This is the moving half of a hinge on a small steel lid. Everything counts from the axis of its 4 mm pin; forward is towards the lid.

The lid's flat underside lies 4.2 mm above the axis and begins 10 mm forward. Between its side bends it offers 166 mm of width. Three M6 studs point down from it, 22.5 forward at x = -68, 0 and 68, with weld flanges 7.5 across. The fixed half has four knuckles 14.4 wide, at x = ±13.6 and ±68. The pin leaves 172.5 between its head and its clip. Two springs hang on the pin at x = ±40.8, each 15 long. Each sends a 1.8 mm leg 20 forward, 6.5 to the right of the coil's middle as seen from the lid's free edge, to press directly on the lid's underside.

Fully open, the leaf stops on an edge that it meets 7.6 forward of the axis. A 60 N push on the lid, 210 from the axis, then loads the pin with about 1,600 N. Damp cabin, 8,000 openings, 3,000 a year.

The open stop decides the material. With 1,600 N at the pin and the knuckles' roots 5.2 mm away, the fingers' 81 mm of total width in 2 mm sheet see about 155 MPa. That is above the 140 MPa that can be counted on in DC01 sheet. Mild steel S235 would hold with a factor of 1.5; I use S355, which makes it 2.3.

The leaf is laser cut, its fingers are curled 290° in a tool, and it is powder coated. The curl's inside radius is 2.2 mm, which leaves room for coating and grease on the pin. Six notches 15.2 mm wide make seven knuckles. Four notches take the fixed knuckles with 0.4 mm a side, and two take the springs.

At each spring notch a 3 mm slot reaches 23 mm forward of the axis, so that the leg reaches the lid through the leaf's thickness. Under the lid the flat part is 166 mm wide. It ends 34 mm forward of the axis and has 9.5 mm holes that clear the studs' weld flanges.

The model, in OpenSCAD:

```openscad
// Lid leaf, about the pin's axis; forward is -Y. LID_REAR and LID_STUDS count back from a line HINGE_Y forward of the axis.

$fn = 96;

T = 2; // sheet of the leaf and the lid
BEND_R = 2; // inside radius of the lid's side bends
FOLD = T + BEND_R;
OPEN_W = 177;
GAP = 1.5;
LID_W = OPEN_W - 2 * GAP;
LID_REAR = 118.5;
KNUCKLE_R = 2.2;
CURL = 290;
HINGE_Y = 128.5;
HINGE_W = 172;
NOTCH_PITCH = 27.2;
NOTCH_W = 15.2;
NOTCH_ROOT = 5.2;
KNUCKLE_XS = [for (k = [-2.5, -0.5, 0.5, 2.5]) k * NOTCH_PITCH];
SPRING_XS = [for (k = [-1.5, 1.5]) k * NOTCH_PITCH];
LID_LEAF_L = 34;
LID_LEAF_W = LID_W - 2 * FOLD;
LEAF_R = 3;
LEG_SLOT = [3, 23];
STUD_HOLE = 9.5;
LID_STUDS = [for (x = [-68, 0, 68]) [x, 106]];

hinge_l = HINGE_Y - LID_REAR - 0.5;
cut_h = KNUCKLE_R + 2 * T;
curl_step = 2.5; // degrees per facet of the curl
eps = 0.1;

function arc(r, angles) = [for (a = angles) r * [sin(a), cos(a)]];

// side view of the sheet, Y to the right and Z up
module section() {
    polygon(concat(
        [[-LID_LEAF_L - eps, KNUCKLE_R + T]],
        arc(KNUCKLE_R + T, [0 : curl_step : CURL]),
        arc(KNUCKLE_R, [CURL : -curl_step : 0]),
        [[-LID_LEAF_L - eps, KNUCKLE_R]]
    ));
}

module leaf() {
    hull() {
        for (side = [-1, 1])
            translate([side * (LID_LEAF_W / 2 - LEAF_R), LEAF_R - LID_LEAF_L])
                circle(LEAF_R);
        translate([-LID_LEAF_W / 2, -hinge_l])
            square([LID_LEAF_W, hinge_l]);
    }
}

// runs back past the curl
module hinge() {
    translate([-HINGE_W / 2, -hinge_l])
        square([HINGE_W, hinge_l + cut_h]);
}

module notches() {
    for (x = concat(KNUCKLE_XS, SPRING_XS))
        translate([x - NOTCH_W / 2, -NOTCH_ROOT])
            square([NOTCH_W, LID_LEAF_L]);
}

module leg_slots() {
    for (x = SPRING_XS)
        translate([x + NOTCH_W / 2 - LEG_SLOT[0] / 2, 0])
            hull()
                for (side = [-1, 1])
                    translate([0, side * (LEG_SLOT[1] - LEG_SLOT[0] / 2)])
                        circle(d = LEG_SLOT[0]);
}

module stud_holes() {
    for (p = LID_STUDS)
        translate([p[0], p[1] - HINGE_Y])
            circle(d = STUD_HOLE);
}

// the bent sheet, trimmed to its outline from above
intersection() {
    rotate([90, 0, 90])
        linear_extrude(HINGE_W + 2 * eps, center = true)
            section();
    linear_extrude(2 * cut_h, center = true)
        difference() {
            union() {
                leaf();
                hinge();
            }
            notches();
            leg_slots();
            stud_holes();
        }
}
```
